- Carries torque from a worm wheel to a mitre gear in a leg-rest actuator.
- Datum: the axis of the screw that the mitre gear drives; z runs outward along the shaft.
- Mitre gear: 8 mm bore, z = 9 to 24, 3 mm cross pin at z = 18.
- Two 608 bearings (8 × 22 × 7) side by side, z = 24 to 38.
- Worm wheel: z = 43 to 52, bore 14 mm with a 4 mm keyway, key 4 × 4 × 8, held by a 12 mm E-clip.
- A polymer bush of 4 mm bore lies beyond the screw, z = −15.2 to −21.2. The rib that holds it starts at z = −14.5.
- A set screw in the cover meets the outer end at z = 57.
- Gear and bearings slip on from the bush's end.
- Load: 4.1 N m at 120 rpm, and about 400 N across the shaft at the mitre teeth, near z = 10.
- 2,000 a year.

The two bearings are only 7 mm apart at their centres. With the mitre gear overhung, its 400 N would load the nearer one with about 1,400 N. I therefore run the shaft on past the screw into the far bush, which I estimate takes up to 190 N with the worm's share, and relieves them.

The small end needs strong steel. Its 3.94 mm journal bends with 190 N at 4.2 mm, about 130 MPa at the step, and it turns under load, so I use 42CrMo4, turned and ground.

Diameters grow from that end: a 7.8 mm neck that gear and bearings pass freely, an 8.007 mm seat for both, then a shoulder at z = 38 for the bearings. A 16 mm collar stops the wheel at z = 43, on a seat of 13.94 mm.

The keyway is 2.5 mm deep and open at the outer end, and the wheel slides on over the key from there. At the wheel's bore the torque makes 4.1 / 0.007 = 590 N on the key.

The part in build123d (millimetres):

```python
"""Cross shaft. Runs on both sides of its mitre gear: in the gear case's two bearings, and in the housing's bush. Bearings and gear slip on over its neck."""

import math
from build123d import *

PLAY = 0.06
FLOAT = 0.2
LEAD_IN = 0.5
MITRE_PIN = 18
SHAFT_D = 8
CROSS_PIN = 3
SHAFT_BUSH, SHAFT_BUSH_AT, SHAFT_END_ROOM = (4, 5.5, 6), -15.2, 0.5  # ISO 3547; carries the cross shaft beyond its mitre gear, in the housing's far rib
RIB_IN = 14.5
WORM_OUT = 47.5
WHEEL_W = 9
CASE_IN = 38
CASE_OUT = 57.5
WHEEL_BORE = 14
KEY = (4, 4, 8)
KEY_DEPTH = 2.5
WHEEL_CLIP = (12, 23, 1.3)
SHAFT_BUSH_FLOOR = SHAFT_BUSH_AT - SHAFT_BUSH[2]


def outline(corners):
    """A face through corners (x, y) or (x, y, fillet radius)."""
    points, runs = [Vector(c[:2]) for c in corners], []
    for k, (corner, p) in enumerate(zip(corners, points)):
        if len(corner) == 2:
            runs.append([p])
            continue
        a, b = (points[k - 1] - p).normalized(), (points[(k + 1) % len(points)] - p).normalized()
        half, r = math.acos(a.dot(b)) / 2, corner[2]
        runs.append([p + a * (r / math.tan(half)), p + (a + b).normalized() * (r / math.sin(half) - r), p + b * (r / math.tan(half))])
    edges = []
    for run, after in zip(runs, runs[1:] + runs[:1]):
        if len(run) == 3:
            edges.append(Edge.make_three_point_arc(*run))
        edges.append(Edge.make_line(run[-1], after[0]))
    face = Face(Wire(edges))
    return face if face.normal_at().Z > 0 else -face


def turned(profile, at=Plane.XZ, mode=Mode.ADD):
    """Revolves corners (radius, height) about the plane's upright axis."""
    return revolve(at * outline(profile), Axis(at.origin, at.y_dir), mode=mode)


def rod(d, at, way, length):
    return Solid.make_cylinder(d / 2, length, Plane(at, z_dir=way))


MITRE_FRONT = 9
WHEEL_IN = WORM_OUT - WHEEL_W / 2
SHAFT_FIT = SHAFT_D + 0.007  # k5
KEY_FLOOR, KEYWAY_END = WHEEL_BORE / 2 - KEY_DEPTH, WORM_OUT - KEY[2] / 2
WHEEL_CLIP_AT, WHEEL_SEAT = WHEEL_IN + WHEEL_W + FLOAT, (WHEEL_BORE - PLAY) / 2
SHAFT_NECK, SHAFT_JOURNAL = (SHAFT_D - FLOAT) / 2, (SHAFT_BUSH[0] - PLAY) / 2
SHAFT_STEP, SHAFT_END = SHAFT_END_ROOM - RIB_IN, SHAFT_BUSH_FLOOR + SHAFT_END_ROOM
CROSS_SHAFT = [(WHEEL_SEAT - 1, CASE_OUT - 0.5), (WHEEL_SEAT, CASE_OUT - 1.5), (WHEEL_SEAT, WHEEL_CLIP_AT + 1.35), (WHEEL_CLIP[0] / 2, WHEEL_CLIP_AT + 1.35),
               (WHEEL_CLIP[0] / 2, WHEEL_CLIP_AT), (WHEEL_SEAT, WHEEL_CLIP_AT), (WHEEL_SEAT, WHEEL_IN), (WHEEL_BORE / 2 + 1, WHEEL_IN), (WHEEL_BORE / 2 + 1, WHEEL_IN - 3),
               (5.5, WHEEL_IN - 3), (5.5, CASE_IN), (SHAFT_FIT / 2, CASE_IN), (SHAFT_FIT / 2, MITRE_FRONT + LEAD_IN), (SHAFT_NECK, MITRE_FRONT),
               (SHAFT_NECK, SHAFT_STEP + LEAD_IN), (SHAFT_NECK - LEAD_IN, SHAFT_STEP), (SHAFT_JOURNAL, SHAFT_STEP), (SHAFT_JOURNAL, SHAFT_END + LEAD_IN), (SHAFT_JOURNAL - LEAD_IN, SHAFT_END)]

with BuildPart() as shaft:
    turned([(0, CROSS_SHAFT[0][1]), *CROSS_SHAFT, (0, CROSS_SHAFT[-1][1])])
    add(rod(CROSS_PIN, (-SHAFT_D, 0, MITRE_PIN), (1, 0, 0), 2 * SHAFT_D), mode=Mode.SUBTRACT)
    with BuildSketch(Plane.YZ.offset(KEY_FLOOR)):
        with Locations((0, CASE_OUT)):
            SlotCenterToCenter(2 * (CASE_OUT - KEYWAY_END), KEY[0], rotation=90)
    extrude(amount=WHEEL_BORE, mode=Mode.SUBTRACT)

result = shaft.part
```
